With the dust cup off, the fan of a hand vacuum lies open behind a round hole. Fingers must be kept out while air gets in.
- The hole is 27.8 mm across, in a flat plastic wall. The guard goes on the wall's front.
- The wall is split upright through the middle of the hole: each half belongs to one half of the housing, and the two are screwed together.
- A foam ring with a 42 mm bore lies round the guard on the same wall, glued to the left half only.
- When the cup is fitted, its rear plate comes to 2.05 mm from that front.
- The impeller's eye is 24 mm across. Its rim turns 1.8 mm behind the wall's front.
- No opening wider than 5 mm.
- The open area should be at least 80% of the impeller's eye.
- It must centre itself in the hole.
- Dusty air at room temperature; 30,000 a year.

Wide slots pass more air than many small holes, so the guard is built of rings and spokes, moulded flat in ABS.

A centre disc of 6 mm, a ring from 14.8 to 17.6 mm and an outer ring from 26.6 mm leave two rows of slots, 4.4 and 4.5 mm wide. Five spokes, 1.6 mm wide, join them. The slots add up to about 385 mm², 85% of the eye's 452 mm².

The outer ring reaches 38 mm, which gives a glue land 5 mm wide on the wall and stays 2 mm inside the foam. It is glued to the left half of the wall only, so that the housing can still be opened. At 1.6 mm thick, the guard leaves 0.45 mm to the cup's plate. A lug 0.5 mm high on the back of each spoke drops into the hole with 0.15 mm of play and centres the guard. The lugs end more than 1 mm short of the turning rim.

The part in OpenSCAD (millimetres):

```openscad
// Fan guard. Keeps fingers out of the fan while the cup is off: no opening is
// wider than 4.5. Lugs on its spokes centre it in the wall's hole. Its face
// toward the cup is at z = 0, and the wall's front at z = 1.6

$fn = 96;

FAN_EYE = 24;
EYE_R = FAN_EYE / 2 + 1.9;
GUARD_D = 38;
GUARD_T = 1.6;
GUARD_SPOKES = 5;
GUARD_RING = [7.4, 8.8];
GUARD_LUG = 0.5;
SPOKE_W = 1.6;
LUG_L = 1.2;

module ring(outer, inner) {
    difference() {
        circle(outer);
        circle(inner);
    }
}

module spokes() {
    for (i = [0 : GUARD_SPOKES - 1])
        rotate(i * 360 / GUARD_SPOKES)
            children();
}

linear_extrude(GUARD_T) {
    ring(GUARD_D / 2, EYE_R - 0.6);
    ring(GUARD_RING[1], GUARD_RING[0]);
    circle(3);
    spokes()
        translate([0, -SPOKE_W / 2])
            square([EYE_R, SPOKE_W]);
}

// Lugs, rising through the spokes
linear_extrude(GUARD_T + GUARD_LUG)
    spokes()
        translate([EYE_R - 0.15 - LUG_L, -SPOKE_W / 2])
            square([LUG_L, SPOKE_W]);
```
